This upright plate is the rear wall of a robot's gripper carrier, which is thrown to and fro at up to 60 m/s². Positions are from the point midway between the two wrist axes, which lie 80 mm to either side. Each axis runs in a sealed bearing, 32 mm outside and 7 mm wide, flush with the front face. The load of up to 1,600 N sweeps round its outer ring, which must stay tight at 40 °C and not creep out. Below, a floor plate meets the part at 49 mm depth with three M5 screws, at the middle and 62 mm either side. The outer two have centring sleeves of 7 mm that enter 3 mm. A levelling rod pulls with 1,500 N on an M12 bolt behind the plate, 72.6 mm to the side and 95.4 mm up, and may be fitted on either side. 150 a year.

Low mass and firm threads point to aluminium 7075, milled from plate. The plate is 10 mm thick. Six windows turn it into a lattice whose bars run between the bearings, feet and rod pins.

The bearing pockets are blind, 7 mm deep, and bored to 31.975 mm. That is 0.025 tight. At 40 °C the aluminium outgrows the steel by about 0.007, so the ring still holds. A 27 mm relief, 1 mm deeper, frees the inner ring. Two M4 threads beside each pocket take screws whose heads overlap the outer ring and stop it creeping out.

Both rod pins are tapped M12, as mirror images. Round bosses thicken the plate there to 15 mm, which gives about 1.2 diameters of thread.

Three feet stand on the floor, with M5 threads that end 13.5 mm deep. The outer two are reamed for the sleeves, which take the side loads off the screws.

The part in build123d (millimetres):

```python
"""Carrier rear plate, drawn lying flat: y points up in use, and the front face, which takes the bearings, is z = 0."""

import math
from build123d import *

WRIST_X = 80
LEVER_LEG = 180
LEVER_ANGLE = 58
LEAD = 0.5  # lead-in chamfer of a bore unless another is given; all bores here are given 0.3
SLIP = 0.03  # play of the centring sleeves in their seats
WRIST_PRESS = 0.025  # the seats in the carrier's aluminium ears, bored to 0.005: tight when 20 K warmer, and within the bearings' C3 clearance when cold
CARRIER_T = 10
CARRIER_HALF = 68
CARRIER_EAR_R = 20
CARRIER_TOP_R = 15
FOOT_Z, FOOT_W, ARCH_Z, WAIST_Z = -49, 12, -39, -31
FOOT_SLEEVE, SLEEVE_SEAT = (5.3, 7, 6), 3.5  # centring sleeves round the screws of the two outer feet: inside, outside, length; and the depth of their seats
SLEEVE_DRILL, REAMER_ROOM = 6.8, 0.5  # their seats are drilled this much deeper than they are reamed
WRIST_BEARING = (20, 32, 7, 23.8)  # 6804-2RS C3
KEEPER_R, KEEPER_ANGLES, WRIST_RELIEF_D = 20, (60, 240), 27
BOSS_D, BOSSED_T = 22, 15  # the carrier's rear plate is this thick at its pins, for 1.2 d of thread
TAP_DRILL = {4: 3.3, 5: 4.2, 6: 5, 8: 6.8, 12: 10.2}
FOOT_THREAD = (5, 13.5, 16)
KEEPER_THREAD = (4, 6.5, 7.8)


def polar(r, angle):
    return r * math.cos(math.radians(angle)), r * math.sin(math.radians(angle))


def tan(angle):
    return math.tan(math.radians(angle))


INNER_LEG = polar(LEVER_LEG, LEVER_ANGLE + 90)
CARRIER_PIN = (-WRIST_X - INNER_LEG[0], INNER_LEG[1])
LEVER_PIN = polar(LEVER_LEG, 45)
KEEPERS = [(s * (WRIST_X + x), y) for s in (-1, 1) for x, y in (polar(KEEPER_R, a) for a in KEEPER_ANGLES)]
CARRIER_PINS, LEVER_PINS = [[(s * x, y) for s in (-1, 1)] for x, y in (CARRIER_PIN, LEVER_PIN)]
FEET = [k * (CARRIER_HALF - FOOT_W / 2) for k in (-1, 0, 1)]
HANGING = (Align.CENTER, Align.CENTER, Align.MAX)


def outline(corners, plane=Plane.XY):
    """A polygon through corners (x, y) or (x, y, radius)."""
    points = [c[:2] for c in corners]
    turning = sum(a[0] * b[1] - b[0] * a[1] for a, b in zip(points, points[1:] + points[:1]))
    with BuildSketch(plane) as sketch:
        Polygon(*(points if turning > 0 else points[::-1]), align=None)
        for x, y, radius in (c for c in corners if len(c) == 3):
            fillet(sketch.vertices().sort_by_distance((x, y, 0))[0], radius)
    return sketch.sketch


def section(points):
    """The half section (radius, z) of a round piece."""
    return outline(points, Plane.XZ)


def flipped(corners):
    return [(-c[0], *c[1:]) for c in reversed(corners)]


def both_sides(corners):
    """The right half of an outline, completed by its mirror image."""
    return corners + flipped([c for c in corners if c[0]])


def meet(a, b):
    """Where two lines cross; each is (direction of its normal, distance from the origin)."""
    (ax, ay), (bx, by) = polar(1, a[0]), polar(1, b[0])
    det = ax * by - ay * bx
    return (a[1] * by - b[1] * ay) / det, (ax * b[1] - bx * a[1]) / det


def line_at(normal, point, beyond=0):
    x, y = polar(1, normal)
    return normal, x * point[0] + y * point[1] + beyond


def tangent(p, p_r, q, q_r):
    """The line that touches two circles on the right of the way from p to q."""
    way = math.degrees(math.atan2(q[1] - p[1], q[0] - p[0]))
    return line_at(way - math.degrees(math.acos((p_r - q_r) / math.dist(p, q))), p, p_r)


def tapped(size, thread, drill):
    """A blind tapped hole, down from z = 0."""
    r, core = size / 2, TAP_DRILL[size] / 2
    with BuildPart() as hole:
        revolve(section([(0, 0), (r, 0), (r, -thread), (core, -thread), (core, -drill), (0, -drill - core / tan(59))]), Axis.Z)
    return hole.part


def bore(diameter, depth, lead=LEAD, through=False):
    """A bore down from z = 0, with a lead-in at each open end."""
    r = diameter / 2
    end = [(r, lead - depth), (r + lead, -depth)] if through else [(r, -depth)]
    with BuildPart() as hole:
        revolve(section([(0, 0), (r + lead, 0), (r, -lead), *end, (0, -depth)]), Axis.Z)
    return hole.part


LOW_WINDOWS = [[(0, -30, 5), (42.5, 12.5, 6), (-42.5, 12.5, 6)], [(9.5, -32, 6), (CARRIER_HALF - FOOT_W, -32, 6), (CARRIER_HALF - FOOT_W, 14.5, 6)]]
TOP_WINDOWS = [[(0, 21, 5), (61, 98, 6), (-61, 98, 6)], [(14, 20, 5), (84.5, 20, 5), (74.5, 97, 10)]]


def carrier_profile(tall, stock=0):
    """The lattice of a carrier plate; a tall one, as here, reaches up to the levelling rod's pins."""
    ear, foot, leg = (WRIST_X, 0), FOOT_Z - stock, CARRIER_HALF - FOOT_W
    under = tangent((CARRIER_HALF, WAIST_Z), 0, ear, CARRIER_EAR_R)
    corners = [(FOOT_W / 2, foot), (FOOT_W / 2, ARCH_Z, 6), (leg, ARCH_Z, 6), (leg, foot), (CARRIER_HALF, foot), (CARRIER_HALF, WAIST_Z, 6)]
    if tall:
        side = tangent(ear, CARRIER_EAR_R, CARRIER_PIN, CARRIER_TOP_R)
        corners += [(*meet(under, side), CARRIER_EAR_R), (*meet(side, line_at(90, CARRIER_PIN, CARRIER_TOP_R)), CARRIER_TOP_R)]
    else:
        corners += [(*meet(under, line_at(90, ear, CARRIER_EAR_R)), CARRIER_EAR_R)]
    with BuildSketch() as profile:
        add(outline(both_sides(corners)))
        for middle, beside in (LOW_WINDOWS, TOP_WINDOWS)[:1 + tall]:
            for window in (middle, beside, flipped(beside)):
                add(outline(window), mode=Mode.SUBTRACT)
    return profile.sketch


def sleeve_seat(diameter, depth):
    """A centring sleeve's reamed seat, down from z = 0"""
    with BuildPart() as seat:
        add(bore(diameter, depth, 0.3))
        Cylinder(SLEEVE_DRILL / 2, depth + REAMER_ROOM, align=HANGING)
    return seat.part


tall = True

with BuildPart() as plate:
    extrude(carrier_profile(tall), -CARRIER_T)
    with Locations((-WRIST_X, 0), (WRIST_X, 0)):
        add(bore(WRIST_BEARING[1] - WRIST_PRESS, WRIST_BEARING[2], 0.3), mode=Mode.SUBTRACT)
        Cylinder(WRIST_RELIEF_D / 2, WRIST_BEARING[2] + 1, align=HANGING, mode=Mode.SUBTRACT)  # clears the inner ring
    with Locations(*[Location((x, FOOT_Z, -CARRIER_T / 2), (90, 0, 0)) for x in FEET]):
        add(tapped(*FOOT_THREAD), mode=Mode.SUBTRACT)
    with Locations(*[Location((x, FOOT_Z, -CARRIER_T / 2), (90, 0, 0)) for x in FEET[::2]]):
        add(sleeve_seat(FOOT_SLEEVE[1] + SLIP, SLEEVE_SEAT), mode=Mode.SUBTRACT)
    if tall:
        with Locations(*KEEPERS):
            add(tapped(*KEEPER_THREAD), mode=Mode.SUBTRACT)
        with Locations(*CARRIER_PINS):
            Cylinder(BOSS_D / 2, BOSSED_T, align=HANGING)
            Hole(12 / 2)

result = plate.part
```
